This bracket holds the steering servo of a floor scrubber over its gear. Datum: the servo's axis, at the top of the two frame tubes that the bracket stands on.

- Tubes: four M8 threads at 90 mm fore and aft, 18 mm to either side.
- Servo: stands upright, shaft down, its face 70 mm above the tubes. It has a 50 mm spigot and four M5 threads on a 70 mm circle.
- Its pinion is 44 mm across. It meshes with a gear 164 mm across whose axis is 100 mm to one side; the gear's teeth lie 40 to 58 mm above the tubes.

The gear's backlash has to be set at assembly. At peak the teeth push with 2,500 N fore and aft. Dry place, 500 a year.

The gear must reach the pinion from the side, under the servo. That calls for a bridge open at both sides, standing on the two tubes. One strip of 6 mm S235, laser cut and bent four times, gives feet, legs and top in a single piece.

The legs stand 112 mm apart inside. Where the gear enters the 68 mm deep bridge it is 97 mm wide, so about 7 mm stays free on each side. The top's underside clears the teeth by 6 mm. The servo's M5 cap screws go in from below; on the gear's side two of their 5 mm heads hang over the teeth and clear them by only 1 mm, so they get no washers.

The peak push makes the legs sway like a portal: 1,250 N × 32 mm = 40 N m on 408 mm³ is about 98 MPa in each, safe for S235.

A 50.3 mm hole centres the servo's spigot. The feet have 10 mm holes for the M8 screws, so the whole bracket shifts by 1 mm each way to set the backlash before tightening.

The model, in OpenSCAD:

```openscad
// A bridge between two cross tubes; the play in its feet's holes sets the backlash.

$fn = 96;
eps = 0.01;

function circle_of(radius, count, first = 0) =
    [for (i = [0 : count - 1]) let (a = first + 360 * i / count) radius * [cos(a), sin(a)]];
function grid(xs, ys) = [for (x = xs, y = ys) [x, y]];
function pair(half, middle = 0) = [middle - half, middle + half];

CLEAR = 5.5;  // clearance hole for M5
T = 6;        // sheet thickness
BEND = 8;     // inside radius
FLOOR_Z = 298;
FLOOR_T = 8;
FLOOR_TOP = FLOOR_Z + FLOOR_T;
TUBE = 40;
POST_X = [-430, 340];
CROSS_X = [POST_X[0], -250, POST_X[1]];
STEER_X = -340;
SERVO_Z = 416;
SERVO_BOLTS = circle_of(35, 4, 45);
SERVO_FEET = grid(pair(CROSS_X[1] - STEER_X), pair(18));
CROSS_TOP = FLOOR_TOP + TUBE;

top = SERVO_Z - CROSS_TOP - T;
foot = SERVO_FEET[3][0] + 18;
inside = 56;  // half the width between the legs
width = 68;

function arc(centre, r, from, to, steps = $fn / 4) =
    [for (i = [0 : steps]) let (a = from + (to - from) * i / steps) centre + r * [cos(a), sin(a)]];

function reversed(points) = [for (i = [len(points) - 1 : -1 : 0]) points[i]];

// One face of the bent sheet, moved sideways to the left.
function run(left = 0) =
    let (
        outer = BEND + T,
        low_x = inside + outer,
        high_x = inside - BEND,
        high_y = top - BEND
    )
    concat(
        [[-foot, left]],
        arc([-low_x, outer], outer - left, -90, 0),
        arc([-high_x, high_y], BEND + left, 180, 90),
        arc([high_x, high_y], BEND + left, 90, 0),
        arc([low_x, outer], outer - left, 180, 270),
        [[foot, left]]
    );

// The section of a bent sheet: one face runs through the points, and the metal lies to their left.
module bent() {
    polygon(concat(run(), reversed(run(T))));
}

// Holes through the sheet whose underside is at z.
module holes(d, points, z = 0) {
    for (p = points)
        translate([p[0], p[1], z - eps])
            cylinder(d = d, h = T + 2 * eps);
}

module servo_bracket() {
    difference() {
        rotate([90, 0, 0])
            linear_extrude(width, center = true)
                bent();
        holes(50.3, [[0, 0]], top);
        holes(CLEAR, SERVO_BOLTS, top);
        holes(10, SERVO_FEET);
    }
}

servo_bracket();
```
